The hose connector on a pool cleaner must spin with almost no drag, or the cleaner keeps repeating its path, and this bearing carries it. Taking the rim of the head's outlet as zero, the outlet is 43.6 mm in bore and 48 mm outside; the connector's tail is about 39.2 mm in diameter, tapering from 39.3 mm at its flange to 39.0 mm at its end, and reaches 14 mm inward, and its 47.2 mm flange runs 1.5 mm outside the rim. Pool water with fine sand is the only lubricant, air mustn't matter, and a few percent of leakage is fine. The hose pushes, pulls and leans on it, lightly. A retainer over the outlet takes the pull; it is 47.8 mm wide inside, round the flange, and leaves the connector 0.6 mm of end play. Owners should be able to lift the bearing out and renew it; 30,000 a year.

HDPE is slippery when wet, takes up hardly any water and so keeps its bore, and costs little as a spare. The bush is injection moulded.

It is a sleeve 14 mm long with a wall of about 1.9 mm, and a 1.5 mm flange that carries the connector's thrust on the rim. The bore leaves 0.25 mm a side round the tail. That gap is the only seal, because a lip would drag. It leaks through about 31 mm², small beside the outlet.

Outside it is 43.5 mm at the rim and slightly smaller inward, so it drops into the outlet by hand and lifts out again. Bore and outside both taper by 0.6 degrees for the mould. The tool parts round the flange, so no parting line crosses the bore or the thrust face. Chamfers of 0.6 mm start both fits.

The model, in FreeCAD:

```python
"""Swivel bush. The rim of the head's outlet is at z = 62 here, and z runs outward."""

import FreeCAD as App
import Part
from FreeCAD import Vector
from math import radians, tan

CORE_DRAFT = 0.6  # degrees, in the bore and on the outside
CEMENT = 0.1  # slack of the bush in the outlet, on the diameter
PLAY = 0.3  # between mouldings that move or click together
LEAD_IN = 0.6
STUB_BORE = 43.6
STUB_TOP = 62
BUSH_LENGTH, BUSH_FLANGE_T = 14, 1.5
TAIL_D = 39.2
THRUST_D = 47.2


def slope(angle):
    return tan(radians(angle))


def side_profile(*points):
    corners = [Vector(r, 0, z) for r, z in points]
    return Part.Face(Part.makePolygon(corners + corners[:1]))


def turned(*points):
    """A body of revolution about z, from its points as radius, z."""
    return side_profile(*points).revolve(Vector(0, 0, 0), Vector(0, 0, 1), 360)


THRUST_Z = STUB_TOP + BUSH_FLANGE_T  # the connector's flange runs on the bush here


def make_swivel_bush():
    outer, inner, end = STUB_BORE / 2 - CEMENT / 2, (TAIL_D + PLAY) / 2, STUB_TOP - BUSH_LENGTH
    lean = BUSH_LENGTH * slope(CORE_DRAFT)
    return turned((inner, end), (outer - lean - LEAD_IN, end), (outer - lean, end + LEAD_IN), (outer, STUB_TOP), (THRUST_D / 2, STUB_TOP), (THRUST_D / 2, THRUST_Z),
                  (inner + lean + LEAD_IN, THRUST_Z), (inner + lean, THRUST_Z - LEAD_IN))


result = make_swivel_bush()
Part.show(result)
```
